The bolts of two folding drone blades need support above the blade roots as well as below. They are 10 mm thick and stand 38 mm either side of the rotor's axis. Four posts at ±8 mm, ±8 mm, level with the top of the upper washers, carry the part; M4 screws run down through them into the motor. The roots are 32 mm across, with 30 mm washers that need a flat face to turn against. At full speed each blade pulls outward with 3.2 kN, of which this part takes half. Its lift also tips its root with up to 23 N m, which the washers above and below the root pass on. It spins at up to 3,900 rpm in spray, so balance matters. Make 2,000 a year.

The posts and the upper washers end at one level, so a flat plate does it: 5 mm 6061-T6, laser-cut and anodised. A laser's edge isn't good enough for a 10 mm bolt under load, so all holes are drilled in a jig and the bolts' holes reamed. This also keeps the two bolts at equal distance from the axis, for balance.

The ends are 32 mm round, so they cover the washers fully. Between them the plate narrows to 26 mm, with 10 mm blends.

Each bolt presses on its hole with 1,600 N / (10 × 5 mm) = 32 MPa. For this pull the weakest section runs through two 4.5 mm screw holes: 1,600 N / (17 × 5 mm) = 19 MPa. The blade's lift asks for more. The upper washer pushes the plate's end up outside the bolt, whose head holds it down, and so bends the plate with half of the 23 N m. Across the bolt's hole that makes 11,500 N mm / (22 × 5² / 6 mm³) = 125 MPa, or 140 MPa with the pull. 6061-T6 yields at 240 MPa, so 5 mm is strong enough; 4 mm would reach 214 MPa, which leaves too little.

The model, in FreeCAD:

```python
"""Holder plate."""

import math
import FreeCAD as App
import Part
from FreeCAD import Vector

SIDES = (1, -1)
CLEAR = {3: 3.4, 4: 4.5, 5: 5.5, 6: 6.6}  # clearance holes by thread
HOLDER_W = 26
HOLDER_SCREW = 8
BLADE_PIVOT = 38
ROOT_R = 16
HOLDER_BLEND = 10
HOLDER_PLATE_T = 5
BOLT_D = 10


def four(a, b):
    return [(i * a, j * b) for i in SIDES for j in SIDES]


def holder_outline():
    """Its ends are as large as the blades' roots."""
    # centre of the blend between the straight side and the round end
    cy = HOLDER_W / 2 + HOLDER_BLEND
    dx = math.sqrt((ROOT_R + HOLDER_BLEND) ** 2 - cy ** 2)
    cx = BLADE_PIVOT - dx
    end_angle = math.atan2(-cy, dx)
    mid_angle = (end_angle - math.pi / 2) / 2

    def blend_point(i, j, angle):
        return Vector(i * (cx + HOLDER_BLEND * math.cos(angle)),
                      j * (cy + HOLDER_BLEND * math.sin(angle)), 0)

    def blend(i, j):
        return Part.Arc(Vector(i * cx, j * HOLDER_W / 2, 0),
                        blend_point(i, j, mid_angle),
                        blend_point(i, j, end_angle)).toShape()

    def end(i):
        return Part.Arc(blend_point(i, -1, end_angle),
                        Vector(i * (BLADE_PIVOT + ROOT_R), 0, 0),
                        blend_point(i, 1, end_angle)).toShape()

    def side(j):
        return Part.LineSegment(Vector(-cx, j * HOLDER_W / 2, 0),
                                Vector(cx, j * HOLDER_W / 2, 0)).toShape()

    return Part.Face(Part.Wire([
        side(-1), blend(1, -1), end(1), blend(1, 1),
        side(1), blend(-1, 1), end(-1), blend(-1, -1),
    ]))


def make_holder_plate():
    plate = holder_outline().extrude(Vector(0, 0, HOLDER_PLATE_T))
    holes = [Part.makeCylinder(CLEAR[4] / 2, HOLDER_PLATE_T + 2, Vector(x, y, -1))
             for x, y in four(HOLDER_SCREW, HOLDER_SCREW)]
    holes += [Part.makeCylinder(BOLT_D / 2, HOLDER_PLATE_T + 2, Vector(i * BLADE_PIVOT, 0, -1))
              for i in SIDES]
    return plate.cut(holes)


result = make_holder_plate()
Part.show(result)
```
